Behind the carrier of the harvester's feed unit sits a compartment for valves and chain oil. This is its floor.

Zero is the top face, on the carrier's middle plane and at the rear face of its back plate. The saw's wall stands 215.7 behind, and its edge on the right is at x = -345. The valve bank, 64 kg, has a foot of 318 × 120 with M12 threads facing down at x = -240 and +20, 54 and 144 behind the back plate. A welded oil tank covers x = 260 to 410.

The saw's wall, saw and hood, about 200 kg with their centre some 250 behind the back plate, hang on the rear edge. Stems run underneath at speed; their upper side is 42 below zero, and nothing may touch them. We make 60 heads a year, each with one floor.

The floor is a shelf and also the arm that carries the saw's wall. One flat S355 plate, 15.9 thick, welds between the carrier's back plate and that wall, and fills the 215.7 between them.

It runs from x = -345, level with the wall's edge, to 420, which leaves 10 beside the tank for its weld. So it is 765 wide. With 200 kg at 250 and the valve bank's 64 kg at 99, the bending stress at the carrier is 9.81 × (200 × 250 + 64 × 99) / (765 × 15.9² / 6) = 17 MPa. That leaves a factor of about 20 to yield for the knocks of forest work.

The thickness is also checked from below. The underside lies 26 above the passing stem, and the M12 screw heads, 7.5 high, still clear it by more than 18.

The only openings are four holes of 13.5 for the valve bank. It is screwed on from below, so it can be lifted out without reaching under it from inside.

The part in CadQuery (millimetres):

```python
"""Floor. Its underside is at Z = 0 and its top at 15.88. Y counts from the feed unit's fold axis, so the back plate's rear face is at Y = 416.4."""

import cadquery as cq

T16 = 15.88
T25 = 25.4
ARM_Y = 240
ARM_BAY = 302
CARRIER_REAR = ARM_Y + ARM_BAY / 2
WALL_Y = 648
HOOD = [(-345, -40), (-345, 121), (-158, 349), (158, 349), (366, 190), (618, -107), (790, -505), (690, -560)]
VALVE_AT = (-110, 515)
VALVE_BOLTS = [(u * 130, v * 45) for u in (-1, 1) for v in (-1, 1)]


def make_floor():
    return (
        cq.Workplane("XY")
        .polyline([(HOOD[0][0], CARRIER_REAR + T25), (420, CARRIER_REAR + T25), (420, WALL_Y - T16), (HOOD[0][0], WALL_Y - T16)])
        .close()
        .pushPoints([(VALVE_AT[0] + u, VALVE_AT[1] + v) for u, v in VALVE_BOLTS])
        .circle(13.5 / 2)
        .extrude(T16)
    )


result = make_floor()
```
